We need something soft between a robot's battery and the strap that holds it down. The battery is a shrink-wrapped pack of 0.6 kg, 112 mm wide and 70 mm long, with the edges along its length rounded to 9 mm. The strap, 2.5 mm of ABS, crosses that width with its middle 19 mm from one end of the pack. Its flat underside is 23 mm wide and 113 mm long and stands 2.8 mm above the pack, which is a bought unit whose height varies a little.

The pack must not rattle, also when the robot is turned over and 6 N hangs on the strap. Nothing hard may press on the wrapping. The place is dry and sealed, and warms up while charging. The part has to stay on the strap while that is lowered into a deep box. Quantity: 30,000 a year.

A gap of 2.8 mm that varies calls for something thicker that gives. Foam 4 mm thick is squeezed by 1.2 mm, or 30 %. A pack 1 mm low would still touch it, but a squeeze of 0.2 mm, or 5 %, is too little to hold it upside down.

The load is small, but it is off centre. Upside down, the 6 N hangs 16 mm to one side of the strap, and the pack tips about the end nearest the strap unless the pad pushes with 6 x 35 / 19 = 11 N. Over about 22 x 94 mm of flat contact that is 5 kPa. The softest foams give less at 30 %, so the sheet should be a closed-cell foam that pushes back with about 20 kPa there, which the wrapping bears easily.

The strap bows by about 1 mm at its middle under 11 N, which takes most of the squeeze there. So the pad as drawn barely holds a pack of full height, and it misses the need with one that is 1 mm low: even under a stiff strap, a squeeze of 5 % gives only about 3 kPa, or 7 N.

Two things must change. The strap needs two ribs along its top, 1.5 mm thick and 5 mm high, which cut its bow to about 0.3 mm under 11 N. And the foam must be 6 mm thick. A pack 1 mm low then leaves 2.2 mm to take up: at 30 N the strap gives 0.8 mm and the foam 1.4 mm, or 23 %, where it pushes back with about 15 kPa, or 30 N.

Foam that is kept warm and squeezed takes a set. So an aged pad of that thickness must be tried upside down, under the ribbed strap and with the lowest pack, before the sheet is ordered.

In plan the pad is 22 x 104 mm. That keeps it inside the strap's edges, where it cannot catch on the way down, and its ends lie over the pack's rounded edges. The corners are rounded to 3 mm, so they are less likely to peel.

I take self-adhesive sheet and cut it on a steel-rule die. The adhesive holds the pad to the strap during assembly, and a plain flat shape needs no mould.

The model, in FreeCAD:

```python
"""Battery pad."""

import FreeCAD as App
import Part
from FreeCAD import Vector

PACK_W = 112
PAD_T = 4

CLAMP_W = 24
PAD_PLAN = (-CLAMP_W / 2 + 1, CLAMP_W / 2 - 1, -PACK_W / 2 + 4, PACK_W / 2 - 4, 3)

x0, x1, y0, y1, r = PAD_PLAN
cushion = Part.makeBox(x1 - x0, y1 - y0, PAD_T, Vector(x0, y0, 0))
upright = [e for e in cushion.Edges if e.BoundBox.ZLength > PAD_T / 2]
cushion = cushion.makeFillet(r, upright)

result = cushion
Part.show(result)
```
